This is the visible front cover of a service robot's right upper arm. Datum: the shoulder's centre, z up along the arm, x outward from the body, y to the rear; mm.

- Rear cover: meets this one at y = 0. Half widths there are 42.5 at z = −22, 45 at −75, 42.5 at −130, 39.5 at −180 and 37.5 at −230.
- Turn housing and arm frame, screwed together: lugs 8 thick, centred on y = 0, with screw holes at (±25, −112) in the housing and (±27, −185) in the frame. Screws come from behind.
- Shoulder gearbox: inside, down to z = −105. The cover turns ±65° round it, and its corners sweep a radius of 38.3.
- Shoulder yoke: its neck runs inward over the upper rim, with its underside at z = −21 there. Its cap has a radius of 33 about the shoulder's centre, and the arm lifts 60° outward round it.
- Forearm: 80 wide, bends 85° forward about a cross axis at z = −286.
- No screws in sight from the front, white finish.
- Load: its own weight and a visitor's grip.
- 100 a year.

Nothing but the skin is seen, so the screws come from behind and end in four blind bosses. Each is 8 mm thick, rests on a lug at y = −4, and has a 2.3 mm pilot hole 10 mm deep for a 2.9 mm tapping screw.

The cover is printed in PA12 powder and painted white. One hundred pieces a year in a left and a right hand would not repay moulds. The 2.4 mm wall leaves 40 to 43 mm of room beside the gearbox, against the 38.3 mm that its corners sweep.

The lower edge is cut by an arch of 46 mm radius round the elbow, seen from the front. The 80 mm forearm folds up into it. The upper rim slopes, and stands higher on the outer side. A blister stands 13.6 mm out from the skin on the outer side above the elbow.

At the seam the edge stops 0.15 mm short of the middle plane, so the two covers close on the lugs and not on each other.

CAD program (CadQuery, mm):

```python
"""Right upper arm front, about the shoulder's centre. It is drawn as the left one, outer side +x, and mirrored at the end, so the finished part's outer side is -x."""

import math
import cadquery as cq

SIDES = (1, -1)  # the robot's left (+x) and right
PILOT = {2.2: 1.7, 2.9: 2.3, 3.9: 3.1}  # pilot holes for tapping screws
UPPER_ARM = 286
COVER_WALL, COVER_GAP, LUG_T = 2.4, 0.3, 8
UPPER_ROWS = ((4, 33, 33, 2), (-10, 39.5, 39.5, 2), (-22, 42.5, 43, 2), (-42, 44.5, 45, 2), (-75, 45, 46, 2), (-130, 42.5, 46.5, 2.2), (-180, 39.5, 46, 2.3), (-230, 37.5, 44, 2.3), (-290, 37, 42.5, 2.3))
UPPER_TOP, UPPER_BOTTOM = ((-50, -33), (50, -1)), ((-50, -280), (-22, -264), (10, -254), (50, -260))  # rims as (x, z), outer side +x
ELBOW_BOSS = (39, -243, 12, 21)  # blister on the outer side: x, z, half height across, half length
UPPER_SCREWS = [(u * x, z) for u in SIDES for x, z in ((25, -112), (27, -185))]


def stations(rows, count):
    """Rows at even steps on a smooth curve through the given ones."""
    steps = [max(abs(v - u) for u, v in zip(a, b)) for a, b in zip(rows, rows[1:])]
    rates = [[(v - u) / h for u, v in zip(a, b)] for a, b, h in zip(rows, rows[1:], steps)]
    slopes = [rates[0], *([(p + q) / 2 for p, q in zip(a, b)] for a, b in zip(rates, rates[1:])), rates[-1]]
    out = []
    for i in range(count):
        s, k = i * sum(steps) / (count - 1), 0
        while k < len(steps) - 1 and s > steps[k]:
            s, k = s - steps[k], k + 1
        t, h = s / steps[k], steps[k]
        out.append([(1 + 2 * t) * (1 - t) ** 2 * a + t * (1 - t) ** 2 * h * p + t * t * (3 - 2 * t) * b + t * t * (t - 1) * h * q
                    for a, b, p, q in zip(rows[k], rows[k + 1], slopes[k], slopes[k + 1])])
    return out


def hull(rows, wall=0, count=18, around=20):
    """A smooth body lofted through rows; with wall, the room inside it."""
    grid = []
    for z, a, b, full in stations(rows, count):
        ring = []
        for j in range(around):
            t = 2 * math.pi * j / around
            reach = (abs(math.cos(t)) ** full + abs(math.sin(t)) ** full) ** (-1 / full)
            ring.append(cq.Vector(a * math.cos(t) * reach, b * math.sin(t) * reach, z))
        grid.append(ring)
    wires, upward = [], math.copysign(1, rows[-1][0] - rows[0][0])
    for i, ring in enumerate(grid):
        points = []
        for j, point in enumerate(ring):
            along = grid[min(i + 1, count - 1)][j] - grid[max(i - 1, 0)][j]
            out = (ring[(j + 1) % around] - ring[j - 1]).cross(along).normalized() * upward
            if i in (0, count - 1):
                out = cq.Vector(out.x, out.y, 0) * (1 / (1 - out.z ** 2))
            points.append(point - out * wall)
        edge = cq.Edge.makeSpline(points, periodic=True, parameters=list(range(around + 1)))
        wires.append(cq.Wire.assembleEdges([edge]))
    return cq.Workplane(obj=cq.Solid.makeLoft(wires))


# outer shape with the elbow's blister, front half only
x, z, across, along = ELBOW_BOSS
blister = (
    cq.Workplane("XZ", origin=(x, 0, z))
    .moveTo(0, along)
    .ellipseArc(across, along, 90, 270)
    .close()
    .revolve(360, (0, 0), (0, 1))
)
front = (
    cq.Workplane("XY")
    .box(160, 80 - COVER_GAP / 2, 310, centered=(True, False, False))
    .translate((0, -80, -300))
)
cover = hull(UPPER_ROWS).union(blister).intersect(front)

# room inside, and the rims
cover = cover.cut(hull(UPPER_ROWS, COVER_WALL))
above = cq.Workplane("XZ").polyline([*UPPER_TOP, (60, 20), (-60, 20)]).close().extrude(80, both=True)
below = cq.Workplane("XZ").polyline([*UPPER_BOTTOM, (60, -260), (60, -300), (-60, -300)]).close().extrude(80, both=True)
cover = cover.cut(above).cut(below)

# room for the bent forearm
forearm = cq.Workplane("XZ", origin=(0, 0, -UPPER_ARM)).circle(92 / 2).extrude(60)
cover = cover.cut(forearm)

# bosses that meet the frame's lugs and take the threads
lugs = cq.Workplane("XZ").workplane(offset=LUG_T / 2)
bosses = lugs.pushPoints(UPPER_SCREWS).circle(8 / 2).extrude(120 - LUG_T / 2).intersect(hull(UPPER_ROWS, 1))
pilots = lugs.pushPoints(UPPER_SCREWS).circle(PILOT[2.9] / 2).extrude(10)
cover = cover.union(bosses).cut(pilots)

result = cover.mirror("YZ")
```
